To clamp a hub adapter in a wheel truing stand, a mechanic tightens this knob by hand on an M8 stud. The stud sticks out 19 mm from the wall that the knob presses on. That wall is the bottom of a channel: its sides are 32 mm apart and stand up to 15 mm high around the stud. The knob contains a brass M8 insert, 11 mm in diameter and 16 mm long. It must turn freely, give a good grip to greasy fingers and come off without tools. The stand uses two, so 4,800 are needed each year.

Fingers cannot work well inside a 32 mm channel, so the grip has to sit above its sides. A hub 17 mm in diameter and 16 mm long reaches down to the wall and holds the lobes 1 mm clear of the sides.

Above it are three lobes reaching 20.5 mm from the axis. They give greasy fingers an edge to push on, which a round knob would not. They are 12 mm thick and cored from behind, with 2.2 mm side walls and a 3 mm front, so the moulding cools evenly.

The brass insert fills the length of the hub, so clamping force passes through metal to the wall. The stud is 3 mm longer than the insert, and a clearance hole through the front lets it pass.

The knob is moulded in PA6-GF30 over the insert, with 1° of draft on hub and lobes.

CAD program (CadQuery, mm):

```python
"""Adapter knob."""

from math import atan2, cos, degrees, hypot, radians, sin
import cadquery as cq

DRAFT = 1
M8_INSERT_D = 11
M8_INSERT_L = 16
ADAPTER_STUD = 8
LOBE_R, LOBE_W, LOBE_T, LOBE_WAIST, LOBE_WALL = 20.5, 7, 12, 7.5, 2.2
LOBE_HUB, LOBE_HUB_L = 17, M8_INSERT_L  # the hub keeps the lobes clear of the channel's sides


def polar(r, angle):
    return r * cos(radians(angle)), r * sin(radians(angle))


def lobes(inset):
    tip, half, waist = LOBE_R - inset, LOBE_W / 2 - inset, LOBE_WAIST - inset
    corners = [(tip, -half), (tip, half), polar(waist, 60)]
    points = [polar(hypot(x, y), degrees(atan2(y, x)) + turn) for turn in (0, 120, 240) for x, y in corners]
    return (
        cq.Sketch()
        .polygon(points + points[:1])
        .vertices()
        .filter(lambda v: v.Center().Length > LOBE_R / 2)
        .fillet(0.8 * half)
        .reset()
        .vertices()
        .filter(lambda v: v.Center().Length < LOBE_R / 2)
        .fillet(8 + inset)
        .reset()
    )


knob = (
    cq.Workplane("XY", origin=(0, 0, LOBE_HUB_L))
    .placeSketch(lobes(0))
    .extrude(LOBE_T, taper=DRAFT)
    .faces(">Z")
    .edges()
    .fillet(1)
)

# the lobes are cored from behind
core = (
    cq.Workplane("XY", origin=(0, 0, LOBE_HUB_L))
    .placeSketch(lobes(LOBE_WALL).circle(LOBE_HUB / 2 + 0.2, mode="s"))
    .extrude(LOBE_T - 3, taper=DRAFT)
)

hub = (
    cq.Workplane("YX", origin=(0, 0, LOBE_HUB_L))
    .circle(LOBE_HUB / 2)
    .extrude(LOBE_HUB_L, taper=DRAFT)
)

insert = cq.Workplane("XY").circle(M8_INSERT_D / 2).extrude(M8_INSERT_L)

stud = (
    cq.Workplane("YX", origin=(0, 0, LOBE_HUB_L + LOBE_T))
    .circle(ADAPTER_STUD / 2 + 0.3)
    .extrude(LOBE_T, taper=DRAFT / 2)
)

result = knob.cut(core).union(hub).cut(insert).cut(stud)
```
